- A steel gear casing in the shoulder of an exhibition arm has three windows, through which visitors watch the gears run in clear grease. This part shuts them and keeps the grease in.
- Datum: the middle plane of the windows, on the casing's axis.
- Casing: plain cylinder, Ø149.96, from −30 to +27 mm. The windows are 18 mm high and spread round the whole casing.
- At the + end, blocks stand out to Ø153; the − end is free.
- A fixed clear screen curves round its front, Ø154.4 inside.
- Nothing moves against it, and the grease isn't under pressure.
- Indoors, 15 to 30 °C, lit from nearby.
- Yearly need: three.

Three separate curved panes would need twelve fitted edges, four to each. One sleeve round the casing covers all the windows and has only two seams to seal. I bore and turn it from cast acrylic tube, then anneal and polish it so that the gears show clearly.

The bore is Ø150.1, about 0.07 mm a side over the casing. It slides on by hand, and neutral silicone fills the gap. The sleeve is 26 mm long, so it laps the casing by 4 mm above and below the 18 mm windows; that lap is the sealing face.

Outside it is Ø153. The wall of 1.45 mm is enough where there is no pressure and a screen stands in front, and it leaves 0.7 mm to that screen. The edges have 0.3 mm chamfers.

The part in CadQuery (millimetres):

```python
"""Shoulder glazing."""

import cadquery as cq

GLUE_GAP = 0.1
WINDOW_HEIGHT, GLAZING_LAP, GLAZING_WALL = 18, 4, 1.5


def glazing(casing, edge):
    """A clear sleeve that shuts the windows, so that the grease stays in."""
    half, bore = WINDOW_HEIGHT / 2 + GLAZING_LAP, casing + GLUE_GAP
    return (
        cq.Workplane("XY")
        .circle(casing / 2 + GLAZING_WALL)
        .circle(bore / 2)
        .extrude(half, both=True)
        .faces("<Z or >Z")
        .edges()
        .chamfer(edge)
    )


result = glazing(casing=150, edge=0.3)
```
